A shower door shuts against this 1,830 mm post; take its face toward the opening and the frame's front as datums. A magnet on the door arrives 24 mm in front of that face and 80 mm behind the front, to meet a bought strip 8 mm thick and 1,660 mm long with a T-shaped base 21.5 mm wide and 3.5 mm thick and a nose 16.5 mm wide, while the leaf's edge passes 4 mm from that face. Behind the face, a sliding channel offers a 1.5 mm tongue just behind the front skin, its tip 39.75 mm back, a fork 2.9 mm wide at 90 mm from the front, and a slot for ST6.3 screws at 67 mm; sill and header have ports for ST4.2 screws at 11 and 54 mm from the front, 64.5 and 62.5 mm from the ends. It works in daily spray, and we need 10,000 a year.

The magnet strip and the channel run along the post's height, so an extrusion can carry all that guides them; the screws of channel, sill and header need only drilled holes. I choose aluminium 6063-T6, sawn, drilled and anodised.

A web 3 mm thick and 94 mm deep is the backbone. Behind it, a hook on the front flange leaves a 2 mm groove for the tongue, and a rib 5 mm long enters the fork with 0.7 mm of play a side. Three 7.5 mm holes, 787 mm apart, let wafer head screws draw the two pieces together; four 4.5 mm holes, two at each end, take the screws of sill and header.

Toward the opening, a flange 82 mm behind the front ends in a T-slot for the magnet strip, with its floor at 88 mm. The strip slides in with 0.5 mm of play, and a lug staked up at each end keeps it there.

The model, in CadQuery:

```python
"""Strike post."""

import cadquery as cq

HEIGHT = 1830
WALL, WEB, PLAY = 1.5, 3, 0.5  # profile wall; post web; sliding play
HALF = WALL / 2
BEAD_R = 2.5
CORNER_R = 0.4
FIX_PITCH = 787  # three screws up the joint with the channel
FIX_Z = (-FIX_PITCH, 0, FIX_PITCH)
CLEAR_D = 4.5
POST_HOLE_D = 7.5
DEPTH = 82
POST_W, POST_DEPTH, POST_LIP, HOOK_X, HOOK_L, RIB_Y, RIB_L = 50, 94, 3, 39, 6, 90, 5
SLOT_Y = 67
SILL_PORTS = [(11, 64.5), (54, 62.5)]
MAGNET_W = 22
MAGNET_BASE = 4
MAGNET_NOSE_W = 17
MAGNET_L = 1660
STAKE = (8, 2, 3)
MAGNET_IN = 24  # middle of the strips, from the strike post
MAGNET_BACK = 88  # floor of the post's slot


def profile(x=0, y=0):
    """A workplane at the foot of the post."""
    return cq.Workplane("XY", origin=(x, y, -HEIGHT / 2))


def wall(x0, x1, y):
    """A profile wall with round tips at x0 and x1, centred on y."""
    return profile((x0 + x1) / 2, y).slot2D(x1 - x0, WALL).extrude(HEIGHT)


def post_section(flange):
    """Web, outer flange with its hook, the rib, and an inner flange that reaches into the opening."""
    mid, hook = WEB / 2, 2 * WALL + PLAY + HALF
    outer_flange = wall(-POST_LIP, POST_W, HALF)
    bead = profile(mid, 0).circle(BEAD_R).extrude(HEIGHT)
    web = profile(mid, POST_DEPTH / 2).slot2D(POST_DEPTH, WEB, 90).extrude(HEIGHT)
    hook_wall = (
        profile()
        .moveTo(HOOK_X - HALF, HALF)
        .lineTo(HOOK_X - HALF, hook)
        .tangentArcPoint((HALF, HALF))
        .lineTo(HOOK_X + HOOK_L, hook + HALF)
        .tangentArcPoint((0, -WALL))
        .lineTo(HOOK_X + HALF, hook - HALF)
        .lineTo(HOOK_X + HALF, HALF)
        .close()
        .extrude(HEIGHT)
    )
    rib = wall(mid - HALF, WEB + RIB_L, RIB_Y)
    inner_flange = wall(-flange - HALF, mid + HALF, DEPTH + HALF)
    return outer_flange.union(bead).union(web).union(hook_wall).union(rib).union(inner_flange)


def magnet_slot(x, floor):
    """The T-slot whose floor lies on y = floor and whose lips open toward -y."""
    inside = MAGNET_W / 2
    reach = inside + HALF
    nose = MAGNET_NOSE_W / 2 + HALF
    return (
        profile(x, floor)
        .moveTo(-inside, 0)
        .lineTo(inside, 0)
        .lineTo(inside, -MAGNET_BASE)
        .lineTo(nose, -MAGNET_BASE)
        .tangentArcPoint((0, -WALL))
        .lineTo(reach, -MAGNET_BASE - WALL)
        .tangentArcPoint((HALF, HALF))
        .lineTo(inside + WALL, HALF)
        .tangentArcPoint((-HALF, HALF))
        .lineTo(-reach, WALL)
        .tangentArcPoint((-HALF, -HALF))
        .lineTo(-inside - WALL, -MAGNET_BASE - HALF)
        .tangentArcPoint((HALF, -HALF))
        .lineTo(-nose, -MAGNET_BASE - WALL)
        .tangentArcPoint((0, WALL))
        .lineTo(-inside, -MAGNET_BASE)
        .close()
        .extrude(HEIGHT)
    )


def eased(body):
    """The profile with its sharp corners rounded, as its die needs."""
    solid = body.val()

    def sharp(edge):
        first, second = (
            face.normalAt(edge.Center()) for face in edge.ancestors(solid, "Face").Faces()
        )
        return first.cross(second).Length > 0.2

    return body.edges("|Z").filter(sharp).fillet(CORNER_R)


def strike_post_section():
    reach = MAGNET_W / 2 + HALF
    return eased(post_section(MAGNET_IN - reach).union(magnet_slot(-MAGNET_IN, MAGNET_BACK)))


FRAME_SCREWS = [(y, end * (HEIGHT / 2 - z)) for end in (-1, 1) for y, z in SILL_PORTS]


def drilled_post(post):
    fixings = (
        cq.Workplane("YZ")
        .pushPoints([(SLOT_Y, z) for z in FIX_Z])
        .circle(POST_HOLE_D / 2)
        .extrude(WEB)
    )
    screws = cq.Workplane("YZ").pushPoints(FRAME_SCREWS).circle(CLEAR_D / 2).extrude(WEB)
    return post.cut(fixings).cut(screws)


blank = drilled_post(strike_post_section())

width, height, length = STAKE
stakes = (
    cq.Workplane("XZ", origin=(-MAGNET_IN, MAGNET_BACK, 0))
    .rarray(1, MAGNET_L + length, 1, 2)
    .rect(width, length)
    .extrude(height)
)

result = blank.union(stakes)
```
